An automatic water drain has a small piston in an upright brass cylinder, and this piece closes the cylinder and holds the pilot opening that triggers it. Heights count from the cylinder's top face. The cylinder has an M16 × 1 outside thread, free for 7.5 mm down, and a Ø13 bore, 2.05 mm deep, for an 11 × 1 O-ring. A float whose bore narrows upward from Ø9.8 to Ø9.2 must be guided up and down over 4.7 mm, starting 1.5 mm up. A lever 4.8 mm wide swings on two Ø1.08 coiled spring pins, 1 mm off the axis and 36 mm up, level with the pilot opening; its rubber pad shuts that opening and is lifted with 1.2 N. Bowl pressure up to 16 bar acts outside, with the cylinder vented. It stands in water; 20,000 a year.

Thread, guide, valve seat and hinge sit in one piece, so that the pad meets its seat squarely. Acetal suits it: it holds its size in water, slides well and gives a clean moulded seat.

The lifting force sets the pilot. The hole is Ø0.6 in a seat Ø0.8 across, so 16 bar holds the pad with π/4 × 0.8² × 1.6 = 0.8 N, under the 1.2 N available.

A hollow tube, Ø8.7 at the foot and Ø8.0 at the top, guides the float with about half a millimetre of play all round. Its wall stays near 2 mm, for even moulding. Two ears stand 5.1 mm apart beside the lever and take its pins in Ø1 holes, a press fit formed by side pins in the mould.

The skirt screws on over 5 mm. A Ø11.44 spigot squeezes the O-ring by 22%. As drawn, its end is square and stands 0.22 mm proud of the ring's Ø11 bore all round, so it can nip the ring as the cap is screwed down. Before the cap is made, the spigot's last 0.5 mm must taper to Ø10.9.

The model, in OpenSCAD:

```openscad
// Drain cap. Screws onto the drain's cylinder, guides the float, and carries the pilot seat and the lever.

$fn = 96;
eps = 0.01;

DRAFT = 0.7;
LEAD_IN = 0.7;
PILOT_D = 0.6;
PILOT_TUBE = 8;
PILOT_H = 36;
PILOT_CONE = 1.8;
PIVOT_X = -1;
LEVER_W = 4.8;
FORK_GAP = 2.8;
CAP_THREAD = 16;
CAP_SKIRT = 5;
CAP_T = 1.5;

function gland_depth(cord) = LEAD_IN + 1.35 * cord;

r = PILOT_TUBE / 2;
top = PILOT_H - PILOT_CONE;
spigot = 0.1 - gland_depth(1);

// An upright round pin from z0 to z1.
module pin(d, z0, z1) {
    translate([0, 0, z0]) cylinder(d = d, h = z1 - z0);
}

// From both sides, level with the pilot seat, so that the pad lifts straight off it.
module pivot_holes(d) {
    for (s = [1, -1])
        translate([PIVOT_X, 0, 0]) rotate([-90 * s, 0, 0]) pin(d, FORK_GAP / 2, PILOT_TUBE);
}

// Two prongs beside the lever, every side drafted.
module fork() {
    h = PILOT_CONE + 1.5 + eps;
    inset = h * tan(DRAFT);
    gap = LEVER_W + 0.3;

    translate([0, 0, top - eps]) difference() {
        intersection() {
            cylinder(r1 = r, r2 = r - inset, h = h);
            translate([PIVOT_X, 0, 0])
                linear_extrude(height = h, scale = [1 - 2 * inset / 3, 1])
                    square([3, PILOT_TUBE + 1], center = true);
        }
        translate([PIVOT_X, 0, -eps])
            linear_extrude(height = h + 2 * eps, scale = [1, 1 + 2 * inset / gap])
                square([3 + 1, gap], center = true);
    }
}

difference() {
    union() {
        rotate_extrude() polygon([
            [2.4, spigot], [5.72, spigot], [5.72, 0],
            [CAP_THREAD / 2, 0], [CAP_THREAD / 2, -CAP_SKIRT],
            [9.8, -CAP_SKIRT], [9.7, CAP_T], [r + 0.35, CAP_T], [r, top],
            [1.1, top], [0.4, PILOT_H], [0, PILOT_H],
            [0, top - 1.5], [2.05, top - 1.5]
        ]);
        fork();
    }
    pin(PILOT_D, 0, PILOT_H + eps);
    translate([0, 0, PILOT_H]) pivot_holes(1);
}
```
